16,000 a year of a small part that centres a contact carrier in its arc chamber.

The carrier swings 16° on a steel pin of 7.94 diameter. On each side there are about 3.1 mm between carrier and chamber wall. Fill that gap, but leave the carrier 0.3 to 0.6 mm of play on each side, so that it neither binds nor rubs the wall with its edges. Round the pin's axis a radius of 10 is free.

The chamber is live at up to 690 V, with hot arc gas above the pivot. The part must therefore insulate, and must not feed a flame. Side forces are only a few newtons.

A plain ring on the pin does this job; the chamber wall and the carrier hold it in place.

I mould it in flame-retardant, glass-filled polyamide. It insulates, slides on the moulded faces beside it without grease, and at 16,000 a year a small tool pays.

- Thickness 2.6 in a gap of 3.1 leaves about 0.5 mm of play on each side.
- The bore of 8.4 goes over the 7.94 pin with room for moulding tolerance. The ring needn't be centred closely, as it only spaces.
- The outside diameter of 16 gives a bearing face nearly 4 mm wide all round, so the carrier can't tip over its edge. It stays 2 mm inside the free radius.

Both faces are flat and alike, so it can't be fitted the wrong way round.

The model, in FreeCAD:

```python
"""Carrier washer."""

import FreeCAD as App
import Part
from FreeCAD import Vector

outer = Part.makeCylinder(8, 2.6)
bore = Part.makeCylinder(4.2, 2.6)

result = outer.cut(bore)
Part.show(result)
```
